A robot's base has a tower with an open slot, 40.5 × 244 mm, in which a loose steel stop slides; this part closes the slot, keeps the stop in, and holds two rubber buffers, 40 × 34 mm, under itself at the slot's ends, whose walls take all the thrust. Measured from the slot's centre, the tower's flat top reaches 72 mm outward, 49 mm inward and 142 mm each way along the slot; it has M8 threads 34 mm to either side and 100 mm along, and an 8 mm zeroing pin stands 20 mm out of it, 42 mm inward and 45.5 mm along. A turning ring passes 56 mm inward of the centre, dust and splashes fall on the tower, and 1,500 are needed a year.

Nothing pushes hard on this lid, so it is a flat plate of 4 mm S235, laser cut, tumbled and painted against the splashes. A casting or a folded edge would add nothing here.

The outline is 124 × 284 mm with 12 mm corners. It covers the tower's top and reaches 52 mm inward, which leaves 4 mm to the turning ring. Four 9 mm holes take M8 screws, clear of the slot. The underside stays plain, and the buffers are glued to it. Each has only one right place, against the slot's end wall: its middle is 105 mm from the slot's centre, with 0.25 mm to spare at either side, so a template sets it.

An 11 mm hole lets the zeroing pin through with 1.5 mm all round. Only 4.5 mm of plate is left between that hole and the inner edge. That is enough for a cover, though it would be too little for a part under load.

The model, in CadQuery:

```python
"""Tower cover, with its underside at z = 0. The origin is on the robot's turning axis: the slot's centre lies at x = -300, +X points inward and Y runs along the slot."""

import math
import cadquery as cq


def polar(radius, angle, centre=(0, 0)):
    return (centre[0] + radius * math.cos(math.radians(angle)), centre[1] + radius * math.sin(math.radians(angle)))


def corners_of(u, v, centre=(0, 0)):
    return tuple((centre[0] + a * u, centre[1] + b * v) for a, b in ((1, 1), (-1, 1), (-1, -1), (1, -1)))


CLEAR = {3: 3.4, 4: 4.5, 5: 5.5, 6: 6.6, 8: 9, 10: 11, 12: 13.5, 16: 17.5, 20: 22, 24: 26}
ZEROING = {"A1": -20, "A2": -90, "A3": 10, "A4": 0, "A5": 0, "A6": 0}
TOWER_BACK, STOP_X = -372, -300
TOWER_SCREWS = corners_of(34, 100, (STOP_X, 0))
A1_GAUGE_RADIUS, A1_GAUGE_ANGLE = 262, 150
A1_NOTCH = polar(A1_GAUGE_RADIUS, A1_GAUGE_ANGLE - ZEROING["A1"])
TOWER_COVER, TOWER_COVER_THICK = (TOWER_BACK, -248, -142, 142, 12), 4

u0, u1, v0, v1, radius = TOWER_COVER

result = (
    cq.Workplane("XY")
    .moveTo((u0 + u1) / 2, (v0 + v1) / 2)
    .rect(u1 - u0, v1 - v0)
    .extrude(TOWER_COVER_THICK)
    .edges("|Z")
    .fillet(radius)
    .faces(">Z")
    .workplane(origin=(0, 0, 0))
    .pushPoints(TOWER_SCREWS)
    .hole(CLEAR[8])
    .faces(">Z")
    .workplane(origin=(0, 0, 0))
    .pushPoints([A1_NOTCH])
    .hole(CLEAR[10])
)
```
